- The shell of a robot arm joint: it holds a round drive and carries the next link on a side neck.
- Datum: the front face and the joint's axis.
- The drive enters from the front: up to 99.96 mm across down to 27 mm, then 84.96 mm. Twelve M4 screws on a 92 mm circle, first at 15°, come through its rim. A lip seal of 100 mm sits in front of it.
- The neck's axis crosses at 60 mm; its rim is 67 mm out. The link's spigot is 93.92 mm across and 11.5 mm long, with twelve radial M4 threads 6 mm below the rim, and a slot for a 6 mm pin, 7 mm below it on the rear side, midway between two of the threads. A 1.5 mm O-ring seals the joint. A silicone band, 12 mm wide, lies round the neck's end on a 103 mm seat and covers the screws and the pin.
- A cap with an 85.5 mm lip closes the rear at 116 mm.
- 160 Nm peak torque, about 110 Nm bending; dripping humid air.
- 60 a year.

Two hollow cylinders that meet at a right angle suit a casting: a core makes the inside, and only the seats are machined. At 60 a year, a sand pattern costs far less than a permanent die.

The barrel is 108 mm across with a 4.5 mm wall; the front bore leaves 4 mm of it, and 3.5 mm where it passes the neck's hollow. The neck is 106 mm across with a 5.5 mm wall, 4.5 mm at its turned end. In the barrel, 160 Nm gives 160,000 / (2π × 51.75² × 4.5) = 2 MPa, so the wall follows what sand casting fills soundly. Behind 76 mm the barrel narrows on an arc to 95 mm.

Three directions are bored, each with 2 mm of stock left by the core. The front is 100 mm down to a shoulder at 27 mm; a collar behind it, bored 85 mm, centres the drive and gives the M4 screws 13 mm of thread, of which they use 9.5 mm. The neck is bored 94 mm, 12 mm deep, with an O-ring recess at the rim. Its outside is turned down to 103 mm, where the countersunk screws go in. The rear opening is 86 mm. Paint protects the outside.

The model, in CadQuery:

```python
"""Large housing."""

import math
import cadquery as cq

LEAD_IN = 0.5
PITCH = 0.7  # M4
CLEARANCE = 4.5
SEAL_RECESS = (2.3, 2.1)
OPENING_L = 12

# Diameters, and heights along the joint's axis.
barrel, taper_z, rear, rear_z, wall = 108, 76, 95, 116, 4.5
neck, neck_z, reach, band_seat, socket, socket_h = 106, 60, 67, 103, 94, 12
socket_screw = (4, 10, 12)  # thread, length, count
socket_pin = (6, 10, 7)  # diameter, length, place under the rim
mouth = 100
mount = (92, 12, 4, 25)  # circle, count, thread, length
case_z, collar_z, gear = 27, 40, 85
opening = rear - 9

SINK_BELOW = 0.3  # a countersunk head or a pin's end lies this far under a round face


def turned(points, plane="XZ"):
    """Revolves a half section of (radius, height) about the plane's second axis."""
    return cq.Workplane(plane).polyline(points).close().revolve(360, (0, 0, 0), (0, 1, 0))


def neck_plane(x):
    return cq.Plane(origin=(x, 0, neck_z), xDir=(0, 0, 1), normal=(0, 1, 0))


# The outside of a housing: a barrel that narrows toward its cap, and a neck blended into it.
# The barrel's arc runs on past the rear face, which then trims barrel and blend together.
narrowing = (barrel - rear) / 2
arc_r = (narrowing**2 + (rear_z - taper_z) ** 2) / (2 * narrowing)
crown_z = rear_z + 8
crown_r = barrel / 2 - arc_r + math.sqrt(arc_r**2 - (crown_z - taper_z) ** 2)
skin = (
    cq.Workplane("XZ")
    .lineTo(barrel / 2, 0)
    .lineTo(barrel / 2, taper_z)
    .tangentArcPoint((crown_r, crown_z), relative=False)
    .lineTo(0, crown_z)
    .close()
    .revolve(360, (0, 0, 0), (0, 1, 0))
)
neck_peg = (
    cq.Workplane(cq.Plane(origin=(0, 0, neck_z), xDir=(0, 0, 1), normal=(1, 0, 0)))
    .circle(neck / 2)
    .extrude(reach + 8)
)
envelope = (
    cq.Workplane("XY")
    .box(barrel + reach, 2 * barrel, rear_z + 10, centered=(False, True, False))
    .translate((-barrel, 0, -10))
)
skin = (
    skin.union(neck_peg)
    .edges()
    .filter(lambda e: e.geomType() not in ("LINE", "CIRCLE"))
    .fillet(wall)
    .intersect(envelope)
)

# The cored inside, with stock on the bores that are machined.
stock = 2
r = barrel / 2 - wall
core_r = opening / 2 - stock
neck_r = neck / 2 - wall - 1
socket_r = socket / 2 - stock
socket_floor = reach - socket_h
room = (
    cq.Workplane("XZ")
    .lineTo(r, 0)
    .lineTo(r, taper_z)
    .tangentArcPoint((core_r, rear_z - 3), relative=False)
    .lineTo(core_r, rear_z)
    .lineTo(0, rear_z)
    .close()
    .revolve(360, (0, 0, 0), (0, 1, 0))
)
room = room.union(
    turned(
        [
            (0, 0),
            (neck_r, 0),
            (neck_r, socket_floor - 8),
            (socket_r, socket_floor - 2),
            (socket_r, reach),
            (0, reach),
        ],
        neck_plane(0),
    )
)
bore, front = gear / 2 - stock, mouth / 2 - stock
collar = (
    cq.Workplane("XZ")
    .moveTo(front, -1)
    .lineTo(barrel / 2 - 0.5, -1)
    .lineTo(barrel / 2 - 0.5, collar_z + 2.5)
    .lineTo(r, collar_z + 2.5)
    .lineTo(r, collar_z + 2)
    .tangentArcPoint((r - 2, collar_z), relative=False)
    .lineTo(bore, collar_z)
    .lineTo(bore, case_z - stock)
    .lineTo(front - 2, case_z - stock)
    .tangentArcPoint((front, case_z - stock - 2), relative=False)
    .close()
    .revolve(360, (0, 0, 0), (0, 1, 0))
)
room = room.cut(collar)

housing = skin.cut(room)

# Seats of the gear case and the rear opening
housing = housing.cut(
    turned(
        [
            (0, 0),
            (mouth / 2 + LEAD_IN, 0),
            (mouth / 2, LEAD_IN),
            (mouth / 2, case_z),
            (gear / 2, case_z),
            (gear / 2, collar_z),
            (0, collar_z),
        ]
    )
)
housing = housing.cut(
    turned(
        [
            (0, rear_z),
            (opening / 2 + LEAD_IN, rear_z),
            (opening / 2, rear_z - LEAD_IN),
            (opening / 2, rear_z - OPENING_L),
            (0, rear_z - OPENING_L),
        ]
    )
)

# Bore, seal recess and band seat of a socket.
recess_r = (socket + SEAL_RECESS[0]) / 2
housing = housing.cut(
    turned(
        [
            (0, 0),
            (recess_r + LEAD_IN, 0),
            (recess_r, -LEAD_IN),
            (recess_r, -SEAL_RECESS[1]),
            (socket / 2, -SEAL_RECESS[1]),
            (socket / 2, -socket_h),
            (0, -socket_h),
        ],
        neck_plane(reach),
    )
)
housing = housing.cut(
    turned(
        [
            (band_seat / 2, 0),
            (barrel / 2 + 8, 0),
            (barrel / 2 + 8, -socket_h),
            (band_seat / 2, -socket_h),
        ],
        neck_plane(reach),
    )
)

# A through thread runs three pitches past its wall
collar_holes = (
    cq.Workplane("XY", origin=(0, 0, case_z))
    .polarArray(mount[0] / 2, 180 / mount[1], 360, mount[1])
    .circle(mount[2] / 2)
    .extrude(collar_z - case_z + 3 * PITCH)
)
housing = housing.cut(collar_holes)

socket_wall = (band_seat - socket) / 2
sink = round(2.24 * socket_screw[0] + 2 * SINK_BELOW, 1)  # ISO 10642
screw_hole = turned(
    [
        (0, 0),
        (sink / 2, 0),
        (CLEARANCE / 2, -(sink - CLEARANCE) / 2),
        (CLEARANCE / 2, -socket_wall - 1),
        (0, -socket_wall - 1),
    ]
).translate((reach - socket_h / 2, 0, neck_z + band_seat / 2))
for k in range(socket_screw[2]):
    angle = (k + 0.5) * 360 / socket_screw[2]
    housing = housing.cut(screw_hole.rotate((0, 0, neck_z), (1, 0, neck_z), angle))

# A socket's dowel stands between two screws.
pin_hole = (
    cq.Workplane("XY", origin=(reach - socket_pin[2], 0, neck_z + band_seat / 2))
    .circle(socket_pin[0] / 2)
    .extrude(-(socket_wall + 3))
)
housing = housing.cut(pin_hole)

result = housing
```
